A belt tensioner's arm turns against its fixed base, and spray must stay out of the gap between them. This ring fills the gap and also carries the arm's axial load. Datum: pivot axis z, engine side up, arm's face at z = 0.

- Base rim: z = 5, outer radius 38.4. Inside it a skirt hangs down, radius 36.4 at z = 5, tapering inward by 6 degrees. Its bore is 33.5 in radius, and it is cut away from 66 to 87 degrees, counted from +x, where the slot below crosses it.
- Arm's land: radius 36.3 to 38.15.
- Stops pass outside at radius 39.2.
- The arm presses with 180 N and slides through 42 degrees, with 1 degree of dither at 25 Hz.
- The ring must stay still on the base. A slot about 3.4 mm wide rises from the rim, parallel to the 22 degree direction and 28 mm off the pivot. The ring must close it up to a spring support's tab at z = 11.2 and hold that tab up.
- -40 to 120 °C; 200,000 a year.

The ring slides dry on cast aluminium under a light load: 180 N on a land of about 430 mm² is 0.4 MPa. PA6 does this without grease and moulds in one shot.

It is 5 mm high, to fill the gap, and 38.4 mm in outer radius, flush with the rim and 0.8 clear of the stops. The bore slants with the skirt and keeps 0.25 mm from it, room for the nylon to shrink in the cold. This makes the sliding face the wider one, 2.3 mm.

One tongue does the other jobs. It is 2.5 mm thick and rises into the slot to z = 11.1. There it keys the ring to the base, all but shuts the slot against spray and holds the tab up with 0.1 mm of play. A plain tongue would have about 0.5 mm of play at each side. That would let the ring turn about 1.1 degrees each way, so in the 1 degree dither the ring could ride with the arm and rub on the rim instead of staying still. So the tongue has two upright ribs on each side, 1 mm wide and 0.6 mm proud, which the slot crushes by a little under 0.1 mm as the ring is pressed home. Their tops are chamfered by 0.3 mm, to find the slot. Ring and tongue draw the same way, so the mould parts at the lower edge.

CAD program (OpenSCAD, mm):

```openscad
// Seal ring.

$fn = 240;

PLASTIC_DRAFT = 0.5;
RIM_Z = 5;
RIM_FILLET = 0.5;
SKIRT_R = 36.4;
SKIRT_DRAFT = 6;
DRUM_R = 33.5;
TAB_ANGLE = 22;
TAB_OFFSET = 28;
TAB_END = 29.5;
TAB_THICK = 2.5;
TAB_BOTTOM = 11.2;
CRUSH_RIBS = [[19.5, 1], [22, 1], [23, -1], [25.5, -1]]; // place along the tongue, and side
CRUSH_WIDTH = 1;
CRUSH_PROUD = 0.6;
CRUSH_LEAD = 0.3;
RING_R = 38.4;
RING_BORE_R = SKIRT_R + 0.25;

function lean(height, angle) = height * tan(angle);

// Solid of revolution about the upright axis, from [radius, height].
module turned(points) {
    rotate_extrude() polygon(points);
}

// Upright block on a centred base, its sides drafted inwards.
module drafted(size, height) {
    inset = 2 * lean(height, PLASTIC_DRAFT);
    linear_extrude(height, scale = [1 - inset / size.x, 1 - inset / size.y])
        square(size, center = true);
}

module ring() {
    // centre of the fillet between the rim and the leaning bore
    fillet_x = RING_BORE_R + RIM_FILLET * tan(45 - SKIRT_DRAFT / 2);
    fillet_z = RIM_Z - RIM_FILLET;
    steps = 8;

    turned(concat(
        [
            [RING_BORE_R - lean(RIM_Z, SKIRT_DRAFT), 0],
            [RING_R, 0],
            [RING_R - lean(RIM_Z, PLASTIC_DRAFT), RIM_Z]
        ],
        [
            for (i = [0:steps])
                let (a = 90 + i * (90 - SKIRT_DRAFT) / steps)
                    [fillet_x + RIM_FILLET * cos(a), fillet_z + RIM_FILLET * sin(a)]
        ]
    ));
}

// the slot crushes these ribs, which takes up the tongue's play
module ribs() {
    size = [CRUSH_WIDTH, 2 * CRUSH_PROUD];
    height = TAB_BOTTOM - 0.1;
    top_inset = lean(height, PLASTIC_DRAFT) + CRUSH_LEAD;

    for (rib = CRUSH_RIBS)
        translate([rib[0], TAB_OFFSET + rib[1] * TAB_THICK / 2, 0])
            hull() {
                drafted(size, height - CRUSH_LEAD);
                linear_extrude(height)
                    square([size.x - 2 * top_inset, size.y - 2 * top_inset], center = true);
            }
}

// a tongue shuts the slot, holds the support's tab up and keeps the ring from turning
module tongue() {
    intersection() {
        rotate(TAB_ANGLE)
            union() {
                translate([(10 + TAB_END) / 2, TAB_OFFSET, 0])
                    drafted([TAB_END - 10, TAB_THICK], TAB_BOTTOM - 0.1);
                ribs();
            }
        turned([
            [DRUM_R + 0.8, 0],
            [RING_R - 0.5, 0],
            [RING_R - 0.7, TAB_BOTTOM],
            [DRUM_R + 1, TAB_BOTTOM]
        ]);
    }
}

union() {
    ring();
    tongue();
}
```
